When the robot docks, two nickel-plated brass pads in its front take the charging current, 20 A at 28 V. This part holds them and keeps them insulated. Datum: the front face of a steel mounting plate, on the centre line midway between the pads.

The pads are 32 x 24 x 10 mm with 3 mm corner radii, centred 24.5 mm above and below the datum. Their faces must stand 65 mm ahead of the plate. Each has three M4 threads in its back, 10 mm apart in a row; one of the outer threads takes a cable lug that must touch the pad itself.

The plate has a 38 x 80 mm window for the cables and M4 threads at ±30 across, ±32 up. A plastic fender's inside is 61 mm ahead of the plate. The dock presses each pad with 40 N. Make 100 a year.

It has to be an insulator with a deep hollow, pockets on one side and lug openings on the other. A mould isn't worth it for 100 a year, so I print it in PA12 powder.

It is a box of 44 x 86 mm with 3 mm walls, on a 4 mm flange that takes the plate's four screws. The hollow matches the plate's window, so cables and a screwdriver come in from behind.

The front ends at 58 mm, 3 mm short of the fender. Each pad sits in a pocket 3 mm deep with 0.25 mm of play all round, on a 3 mm floor, and so reaches 65 mm. Two screws hold each pad from behind. At the third thread the floor is cut away, so that the lug lies on the pad and the current doesn't depend on pressure through plastic. Between the pads there are 25 mm.

The part in build123d (millimetres):

```python
"""Contact holder.

The origin is on the plate's front face, midway between the pads. x points to the robot's left, y up and z ahead.
"""

from collections import namedtuple
from build123d import *

def both_sides(points):
    return [(side * x, y) for side in SIDES for x, y in points]


def four(x, y):
    return both_sides([(x, -y), (x, y)])


SIDES = (1, -1)  # left, right
CLEAR = {3: 3.4, 4: 4.5, 5: 5.5, 6: 6.6, 8: 9, 10: 11}  # clearance holes
Fender = namedtuple("Fender", "face ledge apron start end upstand screws light")
END_FENDER = Fender(face=438, ledge=60, apron=96, start=-224, end=183, upstand=158, screws=(-145, 145), light=270)
PAD, PAD_T, PAD_R, PAD_ZS, PAD_PLAY = (32, 24), 10, 3, (92, 141), 0.5
SHEET = 2  # thickness of the mounting plate
TUNNEL_END = 372
HOLDER, HOLDER_FLANGE, HOLDER_WALL = (44, 86), (76, 4), 3  # contact holder
HOLDER_Z = sum(PAD_ZS) / 2
HOLDER_DEEP = END_FENDER.face + 1 - PAD_T - TUNNEL_END - SHEET
HOLDER_SCREWS, HOLDER_WINDOW = four(30, 32), (38, 80)


def level(z):
    return Plane.XY.offset(z)


def holes(plane, points, diameter, depth):
    with BuildSketch(plane) as circles:
        with Locations(*points):
            Circle(diameter / 2)
    extrude(circles.sketch, depth, both=True, mode=Mode.SUBTRACT)


def windows(plane, points, size, radius, depth):
    with BuildSketch(plane) as openings:
        with Locations(*points):
            RectangleRounded(*size, radius)
    extrude(openings.sketch, depth, both=True, mode=Mode.SUBTRACT)


PAD_PITCH = 10
PAD_TERMINALS = [(side * PAD_PITCH, z - HOLDER_Z) for side, z in zip(SIDES, PAD_ZS)]
PAD_SCREWS = [(at, y) for x, y in PAD_TERMINALS for at in (0, -x)]

pads = [(0, z - HOLDER_Z) for z in PAD_ZS]
with BuildPart() as holder:
    with BuildSketch():
        RectangleRounded(HOLDER_FLANGE[0], HOLDER[1], 5)
    extrude(amount=HOLDER_FLANGE[1])
    with BuildSketch():
        RectangleRounded(*HOLDER, 5)
    extrude(amount=HOLDER_DEEP + HOLDER_WALL)
    windows(Plane.XY, [(0, 0)], HOLDER_WINDOW, 2, HOLDER_DEEP - HOLDER_WALL)
    windows(level(HOLDER_DEEP + HOLDER_WALL), pads, (PAD[0] + PAD_PLAY, PAD[1] + PAD_PLAY), PAD_R, HOLDER_WALL)
    holes(level(HOLDER_DEEP), PAD_SCREWS, CLEAR[4], 2 * HOLDER_WALL)
    lugs = [(x, y + side * 13) for side, (x, y) in zip(SIDES, PAD_TERMINALS)]
    windows(level(HOLDER_DEEP - HOLDER_WALL), lugs, (11, 38), 3, HOLDER_WALL)  # each lug lies on the pad itself
    holes(Plane.XY, HOLDER_SCREWS, CLEAR[4], HOLDER_FLANGE[1])

result = holder.part
```
